The cover closes one side of a pool cleaner's track drive and carries the outer ends of its shafts. Datum: the drive shaft's axis, and the hull's side face for distances outward. An 8 mm journal ends at 48 mm and needs a flanged bush, 8 x 10 x 10. The sprocket's hub ends at 33.5 mm, just behind the bush's flange. Four 12 mm posts from a separate moulding end at 40.5 mm, at (±102, -61) and (±62, -5), with pilots for 4.2 mm screws; the wheels on them end at 37.5 mm and must not slip off. That moulding's rim, an arc of 146 mm radius about (0, -93), ends at 20.6 mm. Roller axles lie at (±198, -53); their caps need 15 mm sockets, and their 66 mm end wheels reach 37.5 mm out. Two transfer gears, 10.8 mm in bore, turn at (±146, -47) between 25 and 37.5 mm out. They have no other support, and each pushes up or down with 640 N at stall. A 13 mm cable crosses at (0, 52), and a flotation ring lies 59 mm above the shaft there, sinks to 45 mm at 122 mm fore and aft, and reaches 64 mm out. Sun, chlorine and knocks; one shape must serve left and right.

ASA keeps its strength in the sun, and a 3 mm moulded shell can hold every seat in one piece. It is symmetrical fore and aft, so the same part fits both sides.

The drive shaft's bush must stay in line with the one behind it, although two mouldings never shrink alike. The four screw cups are therefore slots, 1.2 mm longer than wide, that point at the shaft: the posts centre the cover there, and the error runs outward.

The gear posts carry the worst load. A bare 10.5 mm post would see 640 N at 19 mm from the wall, about 95 MPa, and break. Four ribs of 2.2 mm hold each post: two run to the upper and lower walls, two to the nearest cups. That cuts the free lever to 7.8 mm and the stress to about 42 MPa, still close to ASA's limit, so a stall test must confirm it.

The cable's notch and the wheel arches lean 5°, so that the mould halves shut without rubbing.

The part in build123d (millimetres):

```python
"""Side cover. x runs along the robot, y up and z outward; the drive shaft's axis is at x = 0, y = 106, and the hull's side face at z = 165."""

import math
from build123d import *

WALL = 3
DRAFT = 0.6
SLOPE = math.tan(math.radians(DRAFT))
COVE, SMALL_COVE, RIB_COVE = WALL / 2, 1.25, 0.75   # inside corners of mouldings: between walls, thinner walls, and at ribs
SHUT_OFF = math.tan(math.radians(5))                # the lean of edges and steps along which a mould's halves meet
BOTH = (1, -1)
PILOT, CLEAR, BOSS = 3.3, 4.5, 9                    # for 4.2 tapping screws
CABLE_D = 13
CABLE_Z = 158
ROLLER_X, BRUSH_R = 198, 53
ROLLER_Z = BRUSH_R
END_TIP = 33
COVER_Y, COVER_EDGE, COVER_LOW, COVER_TOP, COVER_END = 218, 186, 27, 96, 207
HUMP_TOP, HUMP_R, NOSE_R, NOSE_Y = 159, 146, 26.5, 207
WHEEL_AT, IDLER_AT, DRIVE_Z = (102, 45), (62, 101), 106
POST_D, POST_END, POST_PILOT = 12, 203, 2.5         # the posts reach this far into the cover's cups
CUP_SLOT = 1.2                                      # the cups are slots, this much longer than wide, that point at the drive shaft
GEAR_CENTRES = (46, 52.5)
GEAR_POST, GEAR_POST_Z = 10.5, (193.7, 204)
GEAR_RIB_T, GEAR_RIB_X, CUP_D = 2.2, 4.6, 16.4      # the ribs that hold that post, and the cover's cups that they run into
JOURNAL_D = 8
OUTER_BUSH = (JOURNAL_D, 15, 10)
BUSH_T = 1
HUB_Z, END_PLAY = (168.8, 198.5), 0.3               # the sprocket's hub, between the flanges of the bushes


def polar(r, angle):
    return r * math.cos(math.radians(angle)), r * math.sin(math.radians(angle))


def bearing_of(a, b):
    return math.degrees(math.atan2(b[1] - a[1], b[0] - a[0]))


def at(spots, shape):
    return [Pos(spot) * shape for spot in spots]


def half_section(*profile):
    """A face in the plane XZ, from (radius, z) corners; a third size rounds its corner."""
    face = Face(Wire.make_polygon([(r, 0, z) for r, z, *_ in profile]))
    for r, z, size in (corner for corner in profile if len(corner) > 2):
        face = face.fillet_2d(size, [face.vertices().sort_by_distance((r, 0, z))[0]])
    return face


def turned(*profile):
    """A body of revolution about z."""
    return Solid.revolve(half_section(*profile), 360, Axis.Z)


def peg(d, root, tip, slope=SLOPE):
    """A drafted boss or core pin along z that is d across at its tip."""
    return turned((0, root), (d / 2 + slope * abs(tip - root), root), (d / 2, tip), (0, tip))


def outline(w, l, r, z, x=0, y=0):
    """A rectangle with round corners, lying at height z."""
    a, b = w / 2 - r, l / 2 - r
    if not r:
        return Wire.make_polygon([(x + a, y + b, z), (x - a, y + b, z), (x - a, y - b, z), (x + a, y - b, z)])
    arcs = [[Vector(x + cx, y + cy, z) + Vector(*polar(r, 90 * k + t)) for t in (0, 45, 90)] for k, (cx, cy) in enumerate(((a, b), (-a, b), (-a, -b), (a, -b)))]
    return Wire([e for p, q in zip(arcs, arcs[1:] + arcs[:1]) for e in (Edge.make_three_point_arc(*p), Edge.make_line(p[2], q[0]))])


def pad(w, l, r, root, tip, x=0, y=0, slope=SLOPE):
    """A drafted rib, pad or pocket along z that is w by l at its tip."""
    grow = slope * abs(tip - root)
    return Solid.make_loft([outline(w + 2 * grow, l + 2 * grow, r and r + grow, root, x, y), outline(w, l, r, tip, x, y)], ruled=True)


def slab(w, l, r, z0, z1, x=0, y=0):
    return Solid.extrude(Face(outline(w, l, r, z0, x, y)), (0, 0, z1 - z0))


def long_hole(travel, *rims):
    """A slot along x, through (width, z) rims."""
    def rim(d, z):
        ends = [[Vector(x, 0, z) + Vector(*polar(d / 2, way + t)) for t in (-90, 0, 90)] for x, way in ((travel / 2, 0), (-travel / 2, 180))]
        return Wire([e for p, q in zip(ends, ends[::-1]) for e in (Edge.make_three_point_arc(*p), Edge.make_line(p[2], q[0]))])
    return Solid.make_loft([rim(*size) for size in rims], ruled=True)


def edges_at(shape, z):
    return [e for e in shape.edges() if all(abs((e @ t).Z - z) < 0.01 for t in (0, 0.5, 1))]


def rounded(shape, z, r):
    """The shape with its edges at that height rounded."""
    return shape.fillet(r, edges_at(shape, z))


def coved(r, z, *shapes):
    """Walls, ribs or bosses that stand on the plane at z, with their roots rounded."""
    floor = slab(600, 600, 0, z, z - math.copysign(1, shapes[0].center().Z - z))
    body = floor.fuse(*shapes)
    return body.fillet(r, [e for e in edges_at(body, z) if (e @ 0.5 - Vector(0, 0, z)).length < 299]) - floor


def transfer_centre():
    roller = (ROLLER_X, ROLLER_Z)
    (a, b), c = GEAR_CENTRES, math.dist(WHEEL_AT, roller)
    x, y = polar(a, bearing_of(WHEEL_AT, roller) + math.degrees(math.acos((a * a + c * c - b * b) / (2 * a * c))))
    return WHEEL_AT[0] + x, WHEEL_AT[1] + y


GEAR_AT = transfer_centre()
POST_TIP, OUTER_SEAT = POST_END + POST_PILOT, HUB_Z[1] + END_PLAY + BUSH_T


def hump(inset, low, end):
    """Side view of a cover: a strip with the hump on it."""
    with BuildSketch() as view:
        with Locations((0, HUMP_TOP - HUMP_R)):
            Circle(HUMP_R - inset)
        Rectangle(2 * end, 2 * (COVER_TOP - inset))
        with Locations((0, low)):
            Rectangle(2 * end, 200, align=(Align.CENTER, Align.MIN), mode=Mode.INTERSECT)
        fillet([v for v in view.vertices() if 60 < abs(v.X) < end - 1], 34 + inset)
    return view.sketch


def cover_body(wall=0.0):
    """The side cover as two solids, strip and plate; with a wall, the room inside them."""
    face, nose, low = COVER_Y - wall, NOSE_R - wall, COVER_LOW + wall
    with BuildPart() as strip:
        extrude(Pos(0, 0, COVER_EDGE - bool(wall)) * hump(wall, low + 35, COVER_END - wall), amount=face - COVER_EDGE + bool(wall), taper=1)
        fillet([e for e in strip.edges().group_by(Axis.Z)[-1] if e.center().Y > COVER_TOP - 8], 10 - wall)
    with BuildPart() as plate:
        with BuildSketch(Plane.XY.offset(NOSE_Y - bool(wall))):
            with Locations((0, low + nose)):
                SlotCenterToCenter(2 * ROLLER_X, 2 * nose)
        extrude(amount=face - NOSE_Y + bool(wall), taper=1)
        fillet(plate.edges().group_by(Axis.Z)[-1], 6 - wall)
    return strip.part, plate.part


def wheel_arches():
    return at([(s * ROLLER_X, ROLLER_Z) for s in BOTH], peg(2 * END_TIP + 4, COVER_EDGE - 1, NOSE_Y, SHUT_OFF))


def cable_notch():  # it widens toward the hull
    return Pos(0, CABLE_Z) * peg(CABLE_D + 2.5, COVER_EDGE - 1, COVER_Y + 1, SHUT_OFF)


def bush_seat(shaft, mouth, floor):
    """The bore that a bush for that shaft is pressed into, with its lead-in."""
    r, way = shaft / 2 + BUSH_T - 0.03, math.copysign(0.5, floor - mouth)
    return turned((0, mouth), (r + 0.5, mouth), (r, mouth + way), (r, floor), (0, floor))


def gear_post():
    """The transfer gear's post in the cover. Two ribs carry its load to the upper and lower wall, and two to the nearest screw cups."""
    (x, z), (tip, seat), inside, low = GEAR_AT, GEAR_POST_Z, COVER_Y - WALL, COVER_LOW + GEAR_RIB_T
    ribs = [pad(GEAR_RIB_T, COVER_TOP - low, 0, inside, seat, x + k * GEAR_RIB_X, (COVER_TOP + low) / 2) for k in BOTH]
    for cup in (WHEEL_AT, IDLER_AT):
        reach = math.dist(GEAR_AT, cup) - (CUP_D - GEAR_RIB_T) / 2
        ribs.append(Pos(x, z) * Rot(0, 0, bearing_of(GEAR_AT, cup)) * pad(reach, GEAR_RIB_T, 0, inside, seat, reach / 2))
    with BuildPart() as post:
        add(coved(RIB_COVE, inside, Pos(x, z) * peg(GEAR_POST, inside, tip), *ribs))
        add(Pos(x, z) * peg(PILOT, tip - 1, inside), mode=Mode.SUBTRACT)
        add(cover_body(WALL / 2)[0] + slab(2 * ROLLER_X, 2 * (z + GEAR_POST), 0, tip, inside), mode=Mode.INTERSECT)
    return post.part


inside, post = COVER_Y - WALL, gear_post()
skirt = COVER_LOW + 2 * NOSE_R
with BuildPart() as cover:
    add(cover_body())
    strip, plate = cover_body(WALL)
    add([plate, *wheel_arches()], mode=Mode.SUBTRACT)
    add(strip & (slab(2 * ROLLER_X, 300, 0, 180, 220) + slab(500, 100, 0, 180, 220, 0, skirt + 46)), mode=Mode.SUBTRACT)
    add(slab(500, 100, 0, 180, NOSE_Y, 0, skirt - 54), mode=Mode.SUBTRACT)
    add(cable_notch(), mode=Mode.SUBTRACT)
    for s in BOTH:
        # screw cups, which keep the wheels on the posts; their slots centre the cover on the drive shaft, however the two mouldings shrink
        with Locations([Pos(s * x, z) * Rot(0, 0, bearing_of((0, DRIVE_Z), (s * x, z))) for x, z in (WHEEL_AT, IDLER_AT)]):
            add(coved(COVE, inside, peg(CUP_D, inside, POST_END)))
            add([peg(BOSS, COVER_Y + 1, POST_TIP + WALL), long_hole(CUP_SLOT, (CLEAR, POST_END), (CLEAR + 0.14, POST_TIP + 4))], mode=Mode.SUBTRACT)
            add(long_hole(CUP_SLOT, (POST_D + 1.6, POST_END), (POST_D + 0.16, POST_END + 0.7), (POST_D + 0.1, POST_TIP)), mode=Mode.SUBTRACT)
        with Locations((s * ROLLER_X, ROLLER_Z)):
            add(coved(SMALL_COVE, inside, peg(20, inside, POST_END + 3.4)))
            add(rounded(peg(15, POST_END + 3, inside), inside, SMALL_COVE), mode=Mode.SUBTRACT)
    add([post, mirror(post, Plane.YZ, mode=Mode.PRIVATE)])
    add(coved(RIB_COVE, inside, pad(190, 1.8, 0, inside, inside - 6, 0, 72), *(pad(1.8, 108, 0, inside, inside - 6, s * 28, 88) for s in BOTH)))
    with Locations((0, DRIVE_Z)):
        add(coved(SMALL_COVE, inside, peg(OUTER_BUSH[1], inside, OUTER_SEAT)))
        add(bush_seat(JOURNAL_D, OUTER_SEAT, inside), mode=Mode.SUBTRACT)

result = cover.part
```
